One left-hand door mirror per toy car, 50,000 a year. It is there for looks, but it sticks out and will be knocked.

The door is a flat ABS panel, 1.8 mm thick. It has a slot 4.5 mm long, fore and aft, and 4.1 mm high. Take the slot's centre on the door's outer face as zero. The top edge of the door is about 5 mm above it. The car's roof swings up past the door just inside that outer face, so nothing above the door's edge may reach inboard of it. Outward there is 29 mm before the mirror would touch the packaging. The head should sit above the door's edge, with a hollow facing rearward where the glass would be.

Head, arm and fixing can be one ABS piece in body colour, drawn fore and aft so that the rear hollow needs no slide.

A tenon 4.4 × 4 mm fills the slot through the door's full thickness and is cemented. Being rectangular, it sets the mirror's angle by itself. Outside the door the arm steps up to 8 mm tall, and this shoulder bears on the panel above and below the slot and keeps the tenon from being pushed in. It doesn't spare the tenon when the head is knocked. A knock from the side tips the arm about the shoulder's top edge, 11.5 mm below the head's middle and 4 mm above the tenon's, and so pulls the tenon outward with up to 11.5 / 4 = 2.9 times its force; only the cement holds it there. A knock from the front or rear twists the tenon in its slot, for the head's middle stands 15.5 mm above it.

The arm leans outward as it rises, and the head starts 1.1 mm outside the door's face, clear of the roof. The head is 16 mm wide, 13 mm high and 8 mm deep. Its outer edge is 17 mm from the door, inside the 29 mm allowed. The hollow is 6.4 mm deep and leaves 1.6 mm at the front, so the head has no thick lump to sink.

The model, in OpenSCAD:

```openscad
// Left mirror. x points outward from the car, y to the rear and z up; the slot's centre on the
// door's outer face is at (WING_X, 56, 280), with WING_X about 121.86.

$fn = 96;

WALL = 1.8;
DRAFT = 1;
LINK_L = 54;       // length, and swing in degrees, of the links that carry the door;
LINK_SWING = 72;   // here they only set where its outer face lies
SPREAD = LINK_L * sin(LINK_SWING);
BODY_X = 70.5;
WING_X = BODY_X + SPREAD;
MIRROR_PEG = [56, 280];
MIRROR_HEAD = [123, 139, 289, 302];  // x from, to; z from, to
HEAD_R = 2.6;
STALK_T = 4.4;
EPS = 0.01;

y = MIRROR_PEG[0];
z = MIRROR_PEG[1];

// The head's outline, drawn in by inset and extruded along y from start to end,
// narrowing by the draft angle on its way.
module head(start, end, inset = 0, angle = DRAFT) {
    length = abs(end - start);
    r = HEAD_R - inset;
    hull()
        for (u = [MIRROR_HEAD[0] + HEAD_R, MIRROR_HEAD[1] - HEAD_R],
             v = [MIRROR_HEAD[2] + HEAD_R, MIRROR_HEAD[3] - HEAD_R])
            translate([u, start, v])
                rotate([end > start ? -90 : 90, 0, 0])
                    cylinder(h = length, r1 = r, r2 = r - length * tan(angle));
}

module stalk() {
    translate([0, y, 0])
        rotate([90, 0, 0])
            linear_extrude(height = STALK_T, center = true)
                polygon([
                    [WING_X - WALL, z - 2],
                    [WING_X, z - 2],
                    [WING_X, z - 4],
                    [WING_X + 4, z - 4],
                    [WING_X + 8, MIRROR_HEAD[2] + 2],
                    [WING_X + 3.5, MIRROR_HEAD[2] + 2],
                    [WING_X, z + 4],
                    [WING_X, z + 2],
                    [WING_X - WALL, z + 2]
                ]);
}

difference() {
    union() {
        stalk();
        hull() {
            head(y, y - 3, angle = 8);
            head(y, y + 5);
        }
    }
    // pocket for the glass, open to the rear
    head(y + 5 + EPS, y - 1.4, inset = 1.5 - EPS * tan(5), angle = 5);
}
```
